- One of a pair that stiffens a cross beam in a rover's welded frame against fore-and-aft push at its middle.
- Datum: centreline y = 0, x forward, z above ground, mm.
- Cross beam: aluminium tube, 40 wide and 20 high with a 3 mm wall, 550 long between the side walls. Its rear face is at x -146, z 367 to 387. A post stands at its middle, and the pair should meet the beam close to it.
- Tail beam: front face at x -332, z 347 to 387; side walls at y ±275.
- A battery tray lies on top at z 387, so nothing may stand higher.
- Load: 2,220 N on the post, forward or back, shared by the pair.
- It sits in a dry bay.
- Forty a year.

Left alone and taken as hinged at its ends, the cross beam would give about 1.8 mm at the post under 2,220 N. A straight strut from near the post to the tail's corner turns that bending into push and pull.

At 50° from straight ahead it runs from the corner to 37 mm beside the centreline. Each strut then carries 1,110 / cos 50° = 1,730 N. A 20 mm square tube with a 1.5 mm wall has 111 mm², so that's 16 MPa. At 289 mm long its Euler load is some 50 kN, so buckling doesn't govern. The 20 mm height matches the cross beam and stays level with its top, under the tray.

Both beams are parallel, so both ends get the same 50° mitre. The saw is set once, and the same piece turned over serves the other side. 6063 welds well. The only other work is at the seams: the bead on top at the cross beam is ground flush, or it would lift the tray, and 5 mm of a lower seam stay open to let hot air out of the tube.

CAD program (OpenSCAD, mm):

```openscad
// Brace.
// Two of these lead the push of the post from the middle of the cross beam into the corners of the tail.
// Drawn along X from the middle of its tail end, which lies at x -332, y 259 or -259, z 377 in the rover;
// from there it runs forward and inward at 50 degrees.

$fn = 96;

PIVOT_X = 34;
TAIL = -355;
SKIN = 1.2;
TUBE = 20;
BEAM = 40;
TUBE_WALL = 1.5;
REAR_GASKET_GAP = 2;
PANEL_X = TAIL + SKIN;
FRAME_BACK = PANEL_X + REAR_GASKET_GAP;
LINK_L = 160;
BAR_X = PIVOT_X - LINK_L;
BRACE_ANGLE = 50;
BRACE_RUN = BAR_X - BEAM / 2 - FRAME_BACK - TUBE;
BRACE_L = BRACE_RUN / cos(BRACE_ANGLE);

// Rectangular tube along X from 0, with mitres about Z.
module sawn_tube(width, height, length, start = 0, end = 0, wall = TUBE_WALL) {
    half = width / 2;
    difference() {
        linear_extrude(height, center = true)
            polygon([
                [-half * tan(start), -half],
                [length - half * tan(end), -half],
                [length + half * tan(end), half],
                [half * tan(start), half]
            ]);
        cube([3 * length, width - 2 * wall, height - 2 * wall], center = true);
    }
}

module brace() {
    sawn_tube(TUBE, TUBE, BRACE_L, BRACE_ANGLE, BRACE_ANGLE);
}

brace();
```
